Four of these in each system, 480 a year, join the runner blocks of one rail to a carriage plate outside the housing. Datum: y from the rail, z from the axis's back, x from the carriage's middle; the ball screw lies towards −y.

- Two runner blocks, 34 wide: tops at z 34, centres x ±60, M4 threads ±13 from each centre.
- Housing: fixed parts hang to z 42.8 outside y ±9.8; above them is a slot 10 wide, z 48 to 50. Its side wall stands at y 18.5.
- Plate: groove 8.1 wide with its bottom at z 54; M5 screws at x ±60 on the column, at x ±30 and ±60 on the arm.
- Nut holder: 24 long, top at z 35.5, shoulder at y −8.8, M4 threads at x ±7, y 13. The nut's flange fills x ±27 beyond y −9.5.
- A dust strip, 12 × 1, must pass lengthwise at z 43.3.
- Strip guides: one on each end of the foot, from x 66 to 85.5, each held by an M3 screw at x ±80.
- Buffers: 8 across, at y −13, z 38; the foot's ends, at x ±86, meet them at the ends of the stroke.

A crash pulls 8.3 kN away from the rail, and the holder pushes with 1,800 N.

The only way out is a 10 mm slot, and the dust strip needs part of that same space. So the saddle is a flat foot, a bridge over the strip and an 8 mm leg, milled from one piece of 6061.

The foot stops at z 41.8 and the bridge is 17.6 wide; both stay 1 mm clear of the housing. A tunnel 13 wide with its roof at z 44.5 lets the strip pass. The M5 threads above it are 9.5 mm deep.

Eight M4 screws hold the runner blocks: 8.3 kN / 8 is about 1 kN each. A lip along one side locates the blocks. The outer row's counterbores would leave a skin of 0.5 mm, so they are opened to the side.

A shallow cross groove takes the holder's push. A 56 mm notch clears the nut, and its wall meets the holder's shoulder.

The model, in build123d:

```python
"""Saddle."""

import math
from typing import NamedTuple
from build123d import *

PITCH = {3: 0.5, 4: 0.7, 5: 0.8, 6: 1.0, 35: 1.5}
CLEARANCE = {3: 3.4, 4: 4.5, 5: 5.5, 6: 6.6}
COUNTERBORE = {3: 6.5, 4: 8, 5: 9.5, 6: 11}
DRILL_POINT, LARGEST_DRILL = 140, 20  # larger holes are milled, and end flat
LEAD_IN = 0.5
DOWN = (0, 0, -1)


class Holes(NamedTuple):
    """Like holes that are drilled one way. kind: clear, tap, ream, flat or seat (a bored fit)."""
    kind: str
    d: float
    at: list  # where they enter
    way: tuple
    depth: float
    through: bool = False
    head_d: float = 0  # counterbore, or countersink if it has no depth
    head_depth: float = 0

    @property
    def core(self):
        """The drill: its diameter and the depth of its full width."""
        if self.kind == "tap":
            return round(self.d - PITCH[self.d], 2), self.depth + (0 if self.through else 1.7 * PITCH[self.d])
        if self.kind == "ream":
            return round(self.d) - 0.2, self.depth + (0 if self.through else 0.5)
        return self.d, self.depth


def clear(m, at, way, depth, sunk=0, head_d=None):
    return Holes("clear", CLEARANCE[m], at, way, depth, True, (head_d or COUNTERBORE[m]) if sunk else 0, sunk)


def tapped_through(m, at, way, depth):
    return Holes("tap", m, at, way, depth, True)


def grid(xs, ys, zs):
    return [(x, y, z) for x in xs for y in ys for z in zs]


def both(v):
    return (-v, v)


def mouths(holes, down=0.0):
    """A place at each hole, down below its mouth, with z pointing out of it."""
    out = -Vector(holes.way)
    return [Plane(origin=Vector(p) - out * down, z_dir=out).location for p in holes.at]


def drill(*sets):
    """Cuts sets of holes into the part that is being built."""
    for h in sets:
        core_d, core_depth = h.core
        lead = {"ream": 0.3, "seat": LEAD_IN}.get(h.kind, 0)
        side = [(h.d / 2 + lead, 0), (h.d / 2, lead)] if lead else [(h.d / 2, 0)]
        if h.head_depth:
            side = [(h.head_d / 2, 0), (h.head_d / 2, h.head_depth), (h.d / 2, h.head_depth)]
        elif h.head_d:
            side = [(h.head_d / 2, 0), (h.d / 2, (h.head_d - h.d) / 2)]
        side.append((h.d / 2, h.depth))
        if h.kind in ("tap", "ream") and not h.through:
            tip = core_d / 2 / math.tan(math.radians(DRILL_POINT / 2)) * (core_d <= LARGEST_DRILL)
            side += [(core_d / 2, h.depth), (core_d / 2, core_depth), (0, core_depth + tip)]
        else:
            side.append((0, h.depth))
        cutter = Solid.revolve(Face(Wire.make_polygon([(0, 0, 0), *((r, 0, -z) for r, z in side)])), 360, Axis.Z)
        with Locations(*mouths(h)):
            add(cutter, mode=Mode.SUBTRACT)


def slab(xs, ys, zs, mode=Mode.ADD):
    """A box between three pairs of limits, in the part that is being built."""
    with Locations((sum(xs) / 2, sum(ys) / 2, sum(zs) / 2)):
        Box(abs(xs[1] - xs[0]), abs(ys[1] - ys[0]), abs(zs[1] - zs[0]), mode=mode)


class Guide(NamedTuple):
    """Two rails and four runner blocks. One rail lies against a shoulder; the other is screwed tight while the carriage is run along it."""
    length: float
    row: float  # rails from the middle
    seat: float  # height of the rail seat
    spread: float  # runner blocks from the carriage's middle


BLOCK_W = 34
BLOCK_H = 24
BLOCK_ROW = 13
SMALL_GUIDE = Guide(406, 33.5, 10, 60)


def block_stations(g):
    return [x + dx for x in both(g.spread) for dx in both(BLOCK_ROW)]


DUST_T = 1
DUST_LOW = 43.3
DUST_PLAY = 0.2
SADDLE_L, SADDLE_W, SADDLE_FOOT_TOP, SADDLE_BRIDGE, SADDLE_NOTCH = 172, 35, 41.8, (17.6, 47), 56
SADDLE_TUNNEL, SADDLE_LIP = (13, DUST_LOW + DUST_T + DUST_PLAY, 142), (2.5, 3)  # tunnel: width, roof, length; the lip that locates the runner blocks: thick, deep
LEG_W, LEG_L, LEG_TOP = 8, 132, 54
GUIDE_SCREW = 80
SADDLE_FOOT = SMALL_GUIDE.seat + BLOCK_H
WING_L = 24
WING_TOP = 35.5
WING_R = 4.5
PLATE_BOLTS = (30, 60)
WING_BOLTS, SADDLE_SUNK = both(7), 4
SADDLE_BLOCK_SCREWS = clear(4, grid(block_stations(SMALL_GUIDE), both(BLOCK_ROW), [SADDLE_FOOT_TOP]), DOWN, SADDLE_FOOT_TOP - SADDLE_FOOT, SADDLE_SUNK)
SADDLE_WING_SCREWS = clear(4, grid(WING_BOLTS, [BLOCK_ROW], [SADDLE_FOOT_TOP]), DOWN, SADDLE_FOOT_TOP - WING_TOP, SADDLE_SUNK)
SADDLE_OPEN_SEATS = [*block_stations(SMALL_GUIDE), *WING_BOLTS]  # the outer row's counterbores (DIN 974) open to the side, where they would leave only a skin
PLATE_STATIONS = [s * x for x in PLATE_BOLTS for s in (-1, 1)]
SADDLE_HOLES = [SADDLE_BLOCK_SCREWS, SADDLE_WING_SCREWS, tapped_through(5, grid(PLATE_STATIONS, [0], [LEG_TOP]), DOWN, LEG_TOP - SADDLE_TUNNEL[1]),
                tapped_through(3, grid(both(GUIDE_SCREW), [0], [SADDLE_FOOT_TOP]), DOWN, SADDLE_FOOT_TOP - SADDLE_FOOT)]

along, w, bridge, inner = both(SADDLE_L / 2), SADDLE_W / 2, SADDLE_BRIDGE[0] / 2, BLOCK_W / 2 + SADDLE_LIP[0]
tunnel_w, roof, tunnel_l = SADDLE_TUNNEL
under = SADDLE_FOOT - SADDLE_LIP[1]
with BuildPart() as p:
    slab(along, (-inner, w), (SADDLE_FOOT, SADDLE_FOOT_TOP))
    slab(along, (-inner, -BLOCK_W / 2), (under, SADDLE_FOOT))  # the runner blocks lie against this lip
    slab(both(LEG_L / 2), both(bridge), (SADDLE_FOOT_TOP, SADDLE_BRIDGE[1]))
    slab(both(LEG_L / 2), both(LEG_W / 2), (SADDLE_BRIDGE[1], LEG_TOP))
    with BuildSketch(Plane.XY.offset(SADDLE_FOOT)):
        RectangleRounded(tunnel_l, tunnel_w, WING_R)  # tunnel for the dust strip
    extrude(amount=roof - SADDLE_FOOT, mode=Mode.SUBTRACT)
    slab(both(WING_L / 2 + 0.025), both(w), (SADDLE_FOOT, WING_TOP), Mode.SUBTRACT)  # takes the holder's thrust
    with BuildSketch(Plane.XY.offset(under)):
        with Locations((0, -SADDLE_W)):
            RectangleRounded(SADDLE_NOTCH, 2 * (SADDLE_W - bridge), WING_R)  # room for the nut's flange; its wall meets the holder's shoulder
    extrude(amount=SADDLE_FOOT_TOP - under, mode=Mode.SUBTRACT)
    drill(*SADDLE_HOLES)
    for x in SADDLE_OPEN_SEATS:
        slab((x - COUNTERBORE[4] / 2, x + COUNTERBORE[4] / 2), (BLOCK_ROW, w), (SADDLE_FOOT_TOP - SADDLE_SUNK, SADDLE_FOOT_TOP), Mode.SUBTRACT)

result = p.part
```
